On the front of a refrigerator's control top, this frame holds a small display and six keys. Positions are from the centre of its opening, across and up; depths from the sheet's front.
- Opening: 71 × 28 mm in sheet 1 mm thick, on a face 36 mm high. It goes in from the front, without screws into the sheet.
- Circuit board: 66 × 24 mm, front face 3.5 mm behind the sheet's front; 2.2 mm screws from behind at (−17.5, 0) and (22.5, 0).
- Display: 26 × 15 mm, centred at (4.5, 0), standing 6.5 mm off the board.
- A rubber keypad 1 mm thick has its back level with the sheet's front. Its round keys, 4.4 mm across, are at (−26.5, 7), (−26.5, 0), (−26.5, −7), (27, 6), (27, −6) and (30.3, 0).
- Near electronics, so it must not spread fire. 3,000 a year.

Flame-retardant ABS suits a snap-in frame beside electronics, and it can be moulded with all its holes and bosses in one shot.

The front rim is 79 × 34 mm and stands 3 mm proud, covering the opening's edge by 4 mm at the ends and 3 mm above and below. A 15 mm skirt with 1.5 mm walls passes through with 0.2 mm all round.

At each end, a snap arm 7.6 mm wide rises from near the skirt's lower edge to just under the rim. Its catch stands 0.8 mm past the opening and leaves 1.35 mm under the rim for sheet and paint. Rooting the arm at the far end makes it about 11 mm long, so it bends easily. Two slides in the mould form the arms.

The window is 0.2 mm larger all round than the display, whose face comes flush with the front. Key holes are 4.9 mm, so keys don't bind. Two bosses, 4.6 mm across with 1.7 mm pilots, take the board's screws.

The part in OpenSCAD (millimetres):

```openscad
// Bezel.

$fn = 96;
eps = 0.01;

BEZEL = [79, 34, 3];
BEZEL_CUTOUT = [71, 28];
SKIRT = 15;
SKIRT_WALL = 1.5;
DISPLAY = [26, 15];
DISPLAY_X = 4.5;
DISPLAY_BOARD_Z = -3.5;
DISPLAY_HOLES = [[-17.5, 0], [22.5, 0]];
CONTROLLER_KEYS = [[-26.5, 7], [-26.5, 0], [-26.5, -7], [27, 6], [27, -6], [30.3, 0]];
CONTROLLER_KEY = 4.4;

SKIRT_IN = [for (v = BEZEL_CUTOUT) v - 0.4 - 2 * SKIRT_WALL];
end = BEZEL_CUTOUT[0] / 2;

// Hull of a child placed at the corner centres of a rounded rectangle.
module corners(size, r) {
    hull()
        for (x = [-1, 1], y = [-1, 1])
            translate([x * (size[0] / 2 - r), y * (size[1] / 2 - r), 0])
                children();
}

// A rounded block that narrows by the taper from z = 0 upward.
module tapered_block(size, r, h, taper) {
    corners(size, r)
        cylinder(h = h, r1 = r, r2 = r - h * tan(taper));
}

// The room inside the skirt, widening downward, with a rounded ceiling edge.
module bezel_room() {
    r = 0.8;
    top = 1;
    draft = 0.5;
    fillet = SKIRT_WALL / 2;
    arc_x = r + fillet * tan(draft) - fillet / cos(draft);
    steps = 24;
    corners(SKIRT_IN, r)
        rotate_extrude()
            polygon(concat(
                [[0, -SKIRT - eps],
                 [r + (SKIRT + top + eps) * tan(draft), -SKIRT - eps]],
                [for (i = [0:steps])
                    let (a = draft + (90 - draft) * i / steps)
                    [arc_x + fillet * cos(a), top - fillet + fillet * sin(a)]],
                [[0, top]]
            ));
}

module snap_arm() {
    rotate([90, 0, 0])
        linear_extrude(2 * 3.8, center = true)
            polygon([
                [end - 2, 2 - SKIRT],
                [end - 0.4, 2 - SKIRT],
                [end + 0.8, -2.3],
                [end + 0.8, -1.35],
                [end - 2, -1.35]
            ]);
}

module skirt() {
    difference() {
        mirror([0, 0, 1])
            tapered_block([for (v = SKIRT_IN) v + 2 * SKIRT_WALL], 1.5, SKIRT, 0.5);
        for (s = [0, 1])
            mirror([s, 0, 0])
                translate([end - 2, -5, 2.5 - SKIRT])
                    cube([3, 10, SKIRT - 2.5 + eps]);
    }
    // snap arms
    for (s = [0, 1])
        mirror([s, 0, 0])
            snap_arm();
}

module display_post() {
    h = 1 - DISPLAY_BOARD_Z;
    translate([0, 0, DISPLAY_BOARD_Z])
        cylinder(h = h + eps, d1 = 4.6 - 2 * h * tan(1), d2 = 4.6 + 2 * eps * tan(1));
}

difference() {
    union() {
        difference() {
            union() {
                tapered_block(BEZEL, 1, BEZEL[2], 2);
                skirt();
            }
            bezel_room();
        }
        for (p = DISPLAY_HOLES)
            translate(p)
                display_post();
    }

    for (p = DISPLAY_HOLES)
        translate([p[0], p[1], DISPLAY_BOARD_Z - eps])
            cylinder(h = 2.1 - DISPLAY_BOARD_Z + eps, d = 1.7);

    for (p = CONTROLLER_KEYS)
        translate([p[0], p[1], 1 - eps])
            cylinder(h = BEZEL[2] - 1 + 2 * eps, d = CONTROLLER_KEY + 0.5);

    translate([DISPLAY_X - DISPLAY[0] / 2 - 0.2, -DISPLAY[1] / 2 - 0.2, 1 - eps])
        cube([DISPLAY[0] + 0.4, DISPLAY[1] + 0.4, BEZEL[2] - 1 + 2 * eps]);
}
```
